A ring is wanted that seals a sliding piston in the 25 mm bore of a cold-drawn stainless steel tube, left as drawn, at 0.2 to 1.0 MPa, with 1.5 MPa at proof; the pressure comes from the rear. Its groove has an 18 mm root and is 2.65 mm wide, in a piston 24.3 mm across. With no air, a spring of only 19 N brings the piston home, so the ring must press lightly: under 20 N on the bore. It is stretched over the piston into the groove, and then enters the barrel through a mouth 26 mm wide. Grease is applied once, at assembly, and has to last several million strokes at -20 to 70 °C. The line uses 20,000 a year.

Light pressure is the hard part: a solid ring squeezed by a tenth would press too hard for the spring. I therefore give the section two folds, 1.2 mm deep, one from each side, so that it bends like a Z instead of being crushed. I estimate 18 N on the bore, to be tested.

The section is 3.9 mm high in a 3.5 mm gap and 2.2 mm wide in its groove. The outer fold opens to the rear, where air enters it and presses the beads outward as pressure rises. A small groove between the two beads holds grease.

The ring is moulded with a 17.4 mm bore, so it grips the 18 mm root; fitted, it stays within 25.8 mm and passes the barrel's mouth. NBR is compression moulded, each half forming one fold, with the flash in the grease groove, off the beads.

CAD program (build123d, mm):

```python
"""Piston seal. The outer fold opens to the rear, where the air gets under the beads and presses them out."""

from build123d import *

BORE = 25
SEAL_W, SEAL_H, SEAL_R = 2.2, 3.9, 0.4  # two-way piston seal of Z section, drawn free; squeezed 10% once fitted
SEAL_PRESS = 0.1  # its beads stand this far over the bore before it is stretched on the groove's root
FOLD_W, FOLD_FLOOR_W, FOLD_DEPTH, FOLD_R = 0.8, 0.4, 1.2, 0.2  # two folds take the squeeze: without air it presses with under 20 N
FOLD_PITCH, GREASE_R = 1.2, 0.3
SEAL_BORE = BORE + 2 * SEAL_PRESS - 2 * SEAL_H

with BuildSketch() as fold:
    Polygon((-FOLD_W / 2, 0), (FOLD_W / 2, 0), (FOLD_FLOOR_W / 2, FOLD_DEPTH), (-FOLD_FLOOR_W / 2, FOLD_DEPTH), align=None)
    fillet(fold.vertices().group_by(Axis.Y)[-1], FOLD_R)
with BuildPart() as seal:
    with BuildSketch(Plane.XZ):
        with Locations(((SEAL_BORE + SEAL_H) / 2, 0)):
            RectangleRounded(SEAL_H, SEAL_W, SEAL_R)
        with Locations(Location((SEAL_BORE / 2 + FOLD_PITCH, SEAL_W / 2), 180), (SEAL_BORE / 2 + 2 * FOLD_PITCH, -SEAL_W / 2)):
            add(fold.sketch, mode=Mode.SUBTRACT)
        # Grease groove between the two sealing beads
        with Locations((SEAL_BORE / 2 + SEAL_H, 0)):
            Circle(GREASE_R, mode=Mode.SUBTRACT)
    revolve(axis=Axis.Z)

result = seal.part
```
